This slider passes a finger lever's push to the rod that opens a wearable claw. It moves 8 mm forward. Here x runs back from the collar's face and z up from the roll axis, in mm.

- It runs 4 to 6.5 mm left of centre, on two cross keys 6 × 2.5 mm: middles x 49 and 139, undersides z −6 and 5.7.
- The driving block below spans x 60.4 to 86.3, top z −7.2; its bar beside it lies at z −10.8. The slider must be able to go 0.4 further back than the block.
- Two pusher plates plug in at x 44.5 to 49, z ±1.25, and x 51.5 to 56, z 1.25 to 3.75. Their shoulders fill the slider's plane from x 30.4 to 41.8, z −1.25 to 3.75.
- Another slider's key sweeps x 57 to 76, z −6 to −3.5.
- Guide ribs at x 90.5 and 108 reach z 3.
- A cross tie at x 49.5 to 52 reaches up to z −10.7. A belly plate fills x 114.5 to 130.5, z 0 to 2.5, and its tongue guides the inner face of the slider's tail.
- The other slider's rear key comes forward to x 146, at z 5.7 to 8.2.
- A deck over the slider's front fills x 27 to 52, z 12.4 to 14.9.
- A 1.3 mm return band lies on a roof (z 18.1 to 20.6, slotted from x 85 to 100.5) and pulls back with 8.5 N from x 94.
- Blocked load 45 N; 3,000 a year, indoors.

All these neighbours meet the slider in one upright plane, so a single profile in 2.5 mm MDF can serve them, laser-cut and 106 mm long.

A notch from x 60.0 to 86.4 drops over the driving block. The 0.4 mm in front lets the band pull the claw fully shut before the block stops it; behind there is only 0.1 mm. Inside their rounded corners the faces overlap by 2.2 mm, so 45 N bears at about 8 MPa. Above the block the notch widens forward to x 55.5, and there the other slider's key passes.

Behind the notch the spine runs from z 3.3 to 14, just over the guide ribs and 10.7 mm deep. A horn 5.5 mm wide rises from it through the roof to z 23.8, with a 1.3 mm barb over the band.

Tight holes take the keys and the pushers' tenons. The two tenon holes are staggered, so they don't run into one.

The model, in CadQuery:

```python
"""Open slider, drawn flat: Y here is the brief's z, and the thickness runs left from 4 mm left of centre."""

from math import cos, radians, sin, tan
import cadquery as cq

T = 2.5
GRIP = 0.08  # a mortise or lap is this much under the board, set by the kerf offset on a test comb; it holds without glue
PLAY = 0.2  # on each side of a waxed piece that slides
DRIVE_GAP = (0.1, 0.2)  # beside a driving dog; this slider has the first behind its dog
OPEN_STROKE, ROLL_STROKE = 8, 13  # of bars and sliders
AXLE_X = 59.5
ARM_HEAD_D, ARM_LEAD = 8, 2  # the finger lever's driving arm; its head ends this far behind the lever's axle
KEY_ROOM = 0.5  # over and under the other slider's key, and three times this beyond its travel
FORK_W = (5, 3)
FORK_PLAY = 0.1
OPEN_DOG_X = (AXLE_X + OPEN_STROKE + ARM_LEAD - ARM_HEAD_D / 2 - FORK_PLAY - FORK_W[0], 86.3)  # each bar's dog stands in a notch of its slider
OPEN_DOG_Z = (-10.2, -7.2)
DOG_HOOK_X = 89.5
SECTOR_Z = 15.1
ROOF_Z = SECTOR_Z + T + 0.5  # underside of the roof
ROOF_TENON_X = (100.5, 122)
BELLY_Z = 0
RIB_WEB = 3
FRONT_KEY_Z, TAIL_KEY_Z, SLIDER_KEY_L = -6, 5.7, 6
OPEN_KEYS = [(49, FRONT_KEY_Z, SLIDER_KEY_L), (139, TAIL_KEY_Z, SLIDER_KEY_L)]
ROLL_KEYS = [(73, FRONT_KEY_Z, SLIDER_KEY_L), (162, TAIL_KEY_Z, SLIDER_KEY_L)]
NOSE_X = 41.8
PUSHER_TENONS = [(44.5, 49), (51.5, 56)]  # of the lower and the upper pusher
OVERTRAVEL = 0.4  # the open slider can go so far behind its dog, and its band still pulls the shut claw
OPEN_NOTCH_X = (OPEN_DOG_X[0] - OVERTRAVEL, OPEN_DOG_X[1] + DRIVE_GAP[0])
KEY_BAY_X = ROLL_KEYS[0][0] - SLIDER_KEY_L / 2 - ROLL_STROKE - 3 * KEY_ROOM  # the roll slider's front key passes through the open slider here
KEY_BAY_Z = (FRONT_KEY_Z - KEY_ROOM, FRONT_KEY_Z + T + KEY_ROOM)
SLIDER_KEEL, TAIL_KEEL = RIB_WEB + 0.3, BELLY_Z + 0.3
OPEN_SLIDER = [(38.5, 1.5 * T + PLAY, 0.3), (38.5, 6.3, 1.8), (47, 6.3), (52, 7.5), (65, 7.5), (72, 14), (128, 14), (144.6, 11), (144.6, TAIL_KEEL), (139.5, TAIL_KEEL), (139.5, SLIDER_KEEL),
               (DOG_HOOK_X, SLIDER_KEEL, 0.8), (DOG_HOOK_X, OPEN_DOG_Z[0]), (OPEN_NOTCH_X[1], OPEN_DOG_Z[0], 0.5), (OPEN_NOTCH_X[1], KEY_BAY_Z[1], 0.5),
               (KEY_BAY_X, KEY_BAY_Z[1], 1.6), (KEY_BAY_X, KEY_BAY_Z[0], 1.6), (OPEN_NOTCH_X[0], KEY_BAY_Z[0], 0.3),
               (OPEN_NOTCH_X[0], OPEN_DOG_Z[0], 0.5), (44, OPEN_DOG_Z[0]), (NOSE_X, -7), (NOSE_X, 1.5 * T + PLAY, 0)]
HORN_W, HORN_BARB, HORN_TOP = 5.5, 1.3, 23.8
HORN_X = [ROOF_TENON_X[0] - HORN_W - gap for gap in (1, DRIVE_GAP[0])]  # open, roll; the roll slider rests with its horn on the roof
SLIDER_BAND = 1.3
BAND_NECK = ROOF_Z + T + SLIDER_BAND + PLAY


def outline(points, radius=0):
    """A polygon with rounded corners; a third number gives a corner its own radius."""
    places = [cq.Vector(p[0], p[1]) for p in points]
    corners = []
    for k, p in enumerate(places):
        before, after = places[k - 1] - p, places[(k + 1) % len(places)] - p
        r = points[k][2] if len(points[k]) > 2 else radius
        half = before.getAngle(after) / 2
        if not r or half > radians(89):
            corners.append((p, None, p))
            continue
        run = min(r / tan(half), 0.48 * before.Length, 0.48 * after.Length)
        a, b = before.normalized(), after.normalized()
        corners.append((p + a * run, p + (a + b).normalized() * (run * (1 - sin(half)) / cos(half)), p + b * run))
    first = corners[0][2]
    wire = cq.Workplane("XY").moveTo(first.x, first.y)
    for start, middle, end in corners[1:] + corners[:1]:
        wire = wire.lineTo(start.x, start.y)
        if middle is not None:
            wire = wire.threePointArc((middle.x, middle.y), (end.x, end.y))
    return wire.close()


def strip(x0, x1, y0, y1):
    """A rectangle between its edges."""
    return cq.Workplane("XY").center((x0 + x1) / 2, (y0 + y1) / 2).rect(x1 - x0, y1 - y0)


def mortise(x0, x1, y0, y1):
    """The tight hole for a tenon of these edges."""
    return strip(x0 + GRIP / 2, x1 - GRIP / 2, y0 + GRIP / 2, y1 - GRIP / 2).extrude(T)


def horn(x):
    """Stands through the roof and takes a slider's return band."""
    return outline([(x - 3, 9, 0), (x + HORN_W + 4, 9, 0), (x + HORN_W, ROOF_Z - 0.5, 0), (x + HORN_W, HORN_TOP), (x - HORN_BARB, HORN_TOP), (x - HORN_BARB, BAND_NECK),
                    (x, BAND_NECK, 0), (x, ROOF_Z - 0.5, 0)], 0.6).extrude(T)


part = outline(OPEN_SLIDER, 1).extrude(T).union(horn(HORN_X[0]))
for x, z, length in OPEN_KEYS:
    part = part.cut(mortise(x - length / 2, x + length / 2, z, z + T))
for k, tenon in enumerate(PUSHER_TENONS):
    part = part.cut(mortise(*tenon, (k - 0.5) * T, (k + 0.5) * T))

result = part
```
